A bottle-top pump draws reagent through two telescoping FEP tubes, and the sliding joint between them needs a seal that also holds the set length; 4,000 are made a year. It is fixed in the lower end of the inner tube, 6 mm outside and 4.4 mm inside, and the outer tube slides over it with a 7 mm bore. At full length a lip with a 6.2 mm bore on the outer tube must catch on it. The user moves the outer tube by hand with 7 to 9 N, the suction stays below 1 bar, and the flow, which later passes valves with 1.8 mm bores, may be water, ethanol, or acid or alkali up to 1 mol/L.

One small part has to stay in one tube while it slides in the other. I turn it from ETFE rod: it resists the reagents, slides easily on FEP and is stiff enough to keep a press fit.

The head is 7.09 mm across for the 7 mm bore. Only 1.8 mm of its 3 mm length has that size, and both edges taper so that they don't scrape the tube. This short band seals and brakes at once.

The shank is 4.49 mm, also 0.09 mm tight, but 13 mm long. It has about four times the head's contact area, so the outer tube slides before the shank lets go. Its tip tapers for entry.

The head stands more than 0.5 mm proud of the inner tube. The 6.2 mm lip can't pass it, so the outer tube isn't lost in the bottle. A 3 mm bore leaves 7 mm², nearly three times the opening of a 1.8 mm valve.

The part in FreeCAD (millimetres):

```python
"""Intake gland."""

import FreeCAD as App
import Part
from FreeCAD import Vector

GRIP = 0.09
INNER_D = 6
INNER_WALL = 0.8
OUTER_BORE = 7
GLAND_HEAD = 3
GLAND_SHANK = 13
GLAND_BORE = 3


def turned(*profile):
    """A feature revolved about z from (radius, z) corners."""
    points = [Vector(r, 0, z) for r, z in profile]
    face = Part.Face(Part.makePolygon(points + points[:1]))
    return face.revolve(Vector(0, 0, 0), Vector(0, 0, 1), 360)


GLAND_R, SHANK_R = (OUTER_BORE + GRIP) / 2, (INNER_D + GRIP) / 2 - INNER_WALL
GLAND_LINE = [(SHANK_R - 0.3, GLAND_SHANK), (SHANK_R, GLAND_SHANK - 1), (SHANK_R, 0), (GLAND_R - 0.15, 0), (GLAND_R, -0.6), (GLAND_R, 0.6 - GLAND_HEAD), (GLAND_R - 0.15, -GLAND_HEAD)]

gland = turned((GLAND_BORE / 2, GLAND_SHANK), *GLAND_LINE, (GLAND_BORE / 2, -GLAND_HEAD))

result = gland
Part.show(result)
```
